We need the cover of a small sliding latch, let into the top of a foam hatch on a survey drone. It closes the latch's tray, guides the bolt's finger knob and stops it at both ends of its travel.

Measure from the end where the bolt comes out, on the centre line. The tray under the lid is 7.4 mm wide and 46 mm long. The knob is 3.4 mm wide and 7 mm long; its centre is at 25 mm when shut and at 29 mm when drawn. Its top overhangs by 3 mm toward the bolt's end, and the lid has to go on over it after the bolt is in. A spring pushes the bolt with 3 to 6 N; allow 30 N from a rough finger.

The foam land is 27 mm wide and must keep 3 mm of foam on each side. Sun, damp and grass are normal. 2,000 a year.

The lid is a flat plate, 20 x 46 x 1.5 mm, injection-moulded in ASA, which stands sunlight. The tray is only 7.4 mm wide, so the lid overhangs it by 6.3 mm on each side. These flanges rest on the foam and spread the finger's load. In the 27 mm land they leave about 3.3 mm of foam beside the seat.

One slot does three jobs. At 3.8 mm wide it guides the 3.4 mm knob with 0.2 mm on each side. At 11 mm long it equals the 7 mm knob plus 4 mm of travel, so its ends are the stops. And the knob with its overhang is 10 mm long, so the lid still passes over it. A 30 N pull on the slot's end gives 30 / (3.4 × 1.5) = 6 MPa, which is low for ASA.

The outer edges lean by 5 degrees for release from a mould parted at the underside. There is also a 3 mm sight hole 14 mm from the bolt's end. A plain bolt would fill it both shut and drawn, and the hole wouldn't tell the two apart. So the bolt's designer is asked for a groove across the bolt's top, 3 mm along the travel and 0.3 mm deep, with paint on its floor. Its centre is 11 mm from the knob's, toward the bolt's end. When shut, the paint lies under the hole; drawing the bolt moves it 4 mm, 1 mm past the hole's edge and out of sight. It is sunk because a finger that lifts the knob rubs the bolt's top against the lid.

CAD program (build123d, mm):

```python
"""Latch lid."""

from build123d import *

DRAFT = 1
LATCH = (20, 46)
LATCH_WALL = 1.5
BOLT_PLAY = 0.2
LATCH_TRAVEL = 4
KNOB = (3.4, 7, 9)
KNOB_Y = -25
SIGHT_D = 3
SIGHT_Y = -14  # over the bolt's painted groove when shut


def pad(plane, at, size, amount, corner=3, taper=DRAFT, mode=Mode.ADD):
    """A drafted rectangle with round corners, raised from a plane of the piece being built."""
    with BuildSketch(plane) as outline:
        with Locations(at):
            RectangleRounded(*size[:2], corner) if corner else Rectangle(*size[:2])
    extrude(outline.sketch, amount, taper=taper, mode=mode)


def pocket(plane, at, size, amount, corner=3, taper=DRAFT):
    pad(plane, at, size, amount, corner, taper, Mode.SUBTRACT)


def boss(plane, places, d, amount, taper=0, mode=Mode.ADD):
    with BuildSketch(plane) as circles:
        with Locations(*places):
            Circle(d / 2)
    extrude(circles.sketch, amount, taper=taper, mode=mode)


def bore(plane, places, d, amount, taper=0):
    boss(plane, places, d, amount, taper, Mode.SUBTRACT)


with BuildPart() as lid:
    pad(Plane.XY.offset(-LATCH_WALL), (0, -LATCH[1] / 2), LATCH, LATCH_WALL, 3, 5)
    pocket(Plane.XY, (0, KNOB_Y - LATCH_TRAVEL / 2), (KNOB[0] + 2 * BOLT_PLAY, KNOB[1] + LATCH_TRAVEL), -LATCH_WALL, BOLT_PLAY, 0)
    bore(Plane.XY, [(0, SIGHT_Y)], SIGHT_D, -LATCH_WALL)

result = lid.part
```
